- Carries the net frame of a table tennis robot: it starts in the front of a moulded trough, passes under it and rises behind.
- Datum: floor under the trough's middle; y to the rear, z up, all at x = 0.
- Front: a slot 12.4 wide at y = -103, with 1.4 of play each way along y, z = 81 to 84. A boss at y = -97 takes an M4 screw along y at z = 140. A ledge and the table mount close the space above z = 168.
- Underneath: the basin's underside is at z = 35.5, and its front edge at y = -90.85; stay 10 off the floor.
- Rear: a round hole of 12.4 at y = 136, top edge z = 170. Above it two plates clamp the tube, with an M4 screw along y at z = 210. Another tube starts at z = 223.
- Load: 40 N along y at z = 700.
- Indoors, carried often; 3,000 a year.

The pull acts 530 mm above the rear hole: 40 x 0.53 = 21 N m. A 12 mm steel tube fits the holes, and with a 2 mm wall its section modulus is 136 mm³, so the stress is 156 MPa against a yield of 235.

The tube is bent to a flat U with two 90° bends of 24 mm radius, twice its diameter. Its lower run has its centre at z = 22, which leaves 7.5 mm under the basin and 16 mm over the floor. The front end stops at z = 166, under the ledge, and the rear end at 221, just short of the next tube.

Bending scatters the 239 mm span between the legs. The round rear hole fixes the tube and the front slot takes up the difference. Both 4.4 mm screw holes are drilled in a jig after bending. Powder coating adds 0.12 mm to the diameter and still leaves play in the 12.4 mm holes.

The front bend sets the height of the lower run. Its inside has a radius of 18 mm about y = -79, z = 46, and the basin's front edge lies 15.8 mm from there. With the coating, that leaves 2.1 mm at the edge, and 1.0 mm with a span 1.4 mm short. With the run 3 mm higher, at z = 25, the gap would be 0.04 mm, less than the coating's 0.06, and the short span would overlap the edge by up to 0.9 mm.

The model, in CadQuery:

```python
"""Support tube. The origin is the middle of its front end; x points down and y to the front."""

import cadquery as cq

TUBE_D, FRAME_WALL = 12, 2
CLEAR = {2.2: 2.5, 2.5: 2.8, 2.9: 3.3, 3: 3.3, 3.5: 3.9, 4: 4.4}
SUPPORT_Y, SUPPORT_Z, SUPPORT_R = -103, 22, 24  # the lower run's height keeps the front bend clear of the basin's edge
SUPPORT_TOPS, SUPPORT_SCREW_Z = (166, 221), 140
NET_HUB = (0, 136, 243)
FRAME_SCREW = (0, -33)  # through the support tube

SUPPORT_HOLES = [(SUPPORT_TOPS[0] - SUPPORT_SCREW_Z, 0), (SUPPORT_TOPS[0] - NET_HUB[2] - FRAME_SCREW[1], SUPPORT_Y - NET_HUB[1])]

# The centre line of a tube that starts along +x and bends toward -y
path = (
    cq.Workplane("XY")
    .hLine(SUPPORT_TOPS[0] - SUPPORT_Z - SUPPORT_R)
    .tangentArcPoint((SUPPORT_R, -SUPPORT_R))
    .vLine(-(NET_HUB[1] - SUPPORT_Y - 2 * SUPPORT_R))
    .tangentArcPoint((-SUPPORT_R, -SUPPORT_R))
    .hLine(-(SUPPORT_TOPS[1] - SUPPORT_Z - SUPPORT_R))
)

tube = cq.Workplane("YZ").circle(TUBE_D / 2).circle(TUBE_D / 2 - FRAME_WALL).sweep(path)

for x, y in SUPPORT_HOLES:
    tube = tube.cut(cq.Workplane("XZ", origin=(x, y, 0)).circle(CLEAR[4] / 2).extrude(10, both=True))

result = tube
```
